A robot vacuum's brush roller is built on a stiff plastic tube, 18 mm across and 154 mm long, and needs a soft cover that beats and sweeps the floor. The floor lies 19 mm below the tube's axis, the housing leaves a radius of 20.2 mm, and dust leaves through a throat 64 mm wide at the middle of the length, so sweepings must be driven there from both ends; the cover also has to hold three bought bristle strips 1.6 mm thick that reach the same 19 mm radius. It turns at about 1,230 rpm, clockwise seen from its driven end, sees up to 0.3 N m when it jams, meets grit and damp, and 100,000 are made a year.

TPU is soft enough to bend over the floor and resists wear by grit. Three blades, 1.6 mm thick, reach the 19 mm radius, and three channels for the bristles lie between them. Both kinds twist by 30 degrees from each end to the middle, in a V whose ends lead, so each pass sweeps toward the throat.

A channel is two lips, 1.2 mm thick and 3 mm high, with a gap of 1.7 mm for the strip's back. That is 0.1 mm more than the strip, so the lips only place it, and glue holds it.

The sleeve's bore is 17.6 mm, so it is stretched onto the tube by 2.3 %. With a wall of 1.7 mm and a modulus of 20 MPa that presses with about 0.09 MPa; over 8,700 mm² at a friction of 0.4 it holds nearly 3 N m, about nine times the jam.

It is moulded in one piece and drawn along its axis. The V would lock even this soft part in an undivided cavity, as blades 8.5 mm high can't leave their slots. So the cavity parts at the middle of the length, and each half turns by 30 degrees, along its own half of the V, as it is drawn off.

The model, in CadQuery:

```python
"""Roller sleeve. Its axis is z, and the roller's driven end lies toward +z."""

import math
import cadquery as cq

GLUE = 0.1
ROLLER_R = 19
ROLLER_HALF = 77
TUBE_D = 18
SLEEVE_D = 21
BLADE_TWIST = -30
BLADE_T, CHANNEL_WALL, CHANNEL_H = 1.6, 1.2, 3


def section(inner, outer, y0, y1):
    """The part of a ring between two heights, on the +x side; inner and outer are diameters."""

    def on(diameter, y):
        return math.sqrt((diameter / 2) ** 2 - y**2), y

    middle = (y0 + y1) / 2
    return (
        cq.Workplane("XY")
        .moveTo(*on(inner, y0))
        .lineTo(*on(outer, y0))
        .threePointArc(on(outer, middle), on(outer, y1))
        .lineTo(*on(inner, y1))
        .threePointArc(on(inner, middle), on(inner, y0))
        .close()
    )


def chevron(profile):
    half = profile.twistExtrude(ROLLER_HALF, BLADE_TWIST)
    return half.union(half.mirror("XY"))


def blade(inner):
    return chevron(section(inner, 2 * ROLLER_R, -BLADE_T / 2, BLADE_T / 2))


def channel():
    """Two lips that hold a bristle strip by its back."""
    half = (BLADE_T + GLUE) / 2
    inner, outer = SLEEVE_D - 1, SLEEVE_D + 2 * CHANNEL_H
    return [
        chevron(section(inner, outer, y, y + CHANNEL_WALL))
        for y in (-half - CHANNEL_WALL, half)
    ]


sleeve = (
    cq.Workplane("XY", origin=(0, 0, -ROLLER_HALF))
    .circle(SLEEVE_D / 2)
    .circle((TUBE_D - 0.4) / 2)
    .extrude(2 * ROLLER_HALF)
)

fin = blade(SLEEVE_D - 1)
lips = channel()
for angle in (0, 120, 240):
    sleeve = sleeve.union(fin.rotate((0, 0, 0), (0, 0, 1), angle))
    for lip in lips:
        sleeve = sleeve.union(lip.rotate((0, 0, 0), (0, 0, 1), angle + 60))

result = sleeve
```
